- One of four legs under a TV cabinet; 8,000 a year.
- It fits a steel plate under the case. The plate's round seat is 40 mm across and tilted 10 degrees, so the leg leans toward the corner. The seat's centre is 8 mm below the case and has an M8 thread 8 mm deep, square to the seat. A stud may reach 14 mm past the seat.
- The case's underside must be 165 to 240 mm above the floor.
- At the foot it takes a plastic glide, 18 mm across and 5 high, held by a 4 mm wood screw that reaches 21.5 mm in.
- Loads: 250 N down, and 47 Nm at the seat when the foot catches while the cabinet is pushed.
- The buyer fits it by hand, without tools. It is in full view, in pale wood.

Hand fitting and a threaded seat point to a leg that screws in, so it is round with a square-cut top: it looks the same wherever the thread tightens. It is turned in pine with the grain along its length.

At 183 mm long, it holds the case 194 mm off the floor. The top is 36 mm across, inside the 40 mm seat, and a side load makes it bear on the edge of its own end face. Against 47 Nm the bolt pulls 47 Nm / 18 mm = 2.6 kN. An M8 x 80 hanger bolt has 60 mm of wood thread for that, in a pilot 5.5 mm across and 70 deep. An 8 mm counterbore, 8 deep, takes the part of its machine thread that lies inside the leg, and 12 mm stands out for the plate. I expect about twice the needed hold, to be tested.

Below the bolt the leg is still 32 mm thick and sees about 9 MPa. It tapers to 26 mm, and a 4 mm round brings the foot down to the glide's 18 mm. A 2.8 mm pilot, 22 deep, takes the glide's screw.

The part in FreeCAD (millimetres):

```python
"""Leg."""

import FreeCAD as App
import Part
from FreeCAD import Vector

PILOT_D = 2.8
LEG_L, LEG_TOP_D, LEG_FOOT_D, FOOT_R = 183, 36, 26, 4
GLIDE_PILOT_DEPTH = 22
M8 = 8
BOLT_WOOD_L = 60
BOLT_IN, BOLT_PILOT_D, BOLT_PILOT_DEPTH = 68, 5.5, 70
BOLT_MOUTH_DEPTH = BOLT_IN - BOLT_WOOD_L  # a counterbore takes the M8 thread that lies inside the leg

leg = Part.makeCone(LEG_FOOT_D / 2, LEG_TOP_D / 2, LEG_L, Vector(0, 0, -LEG_L))
foot_edge = min(leg.Edges, key=lambda e: e.CenterOfMass.z)
leg = leg.makeFillet(FOOT_R, [foot_edge])

bolt_mouth = Part.makeCylinder(M8 / 2, BOLT_MOUTH_DEPTH, Vector(0, 0, -BOLT_MOUTH_DEPTH))
bolt_pilot = Part.makeCylinder(BOLT_PILOT_D / 2, BOLT_PILOT_DEPTH, Vector(0, 0, -BOLT_PILOT_DEPTH))
glide_pilot = Part.makeCylinder(PILOT_D / 2, GLIDE_PILOT_DEPTH, Vector(0, 0, -LEG_L))
leg = leg.cut(bolt_mouth).cut(bolt_pilot).cut(glide_pilot)

result = leg
Part.show(result)
```
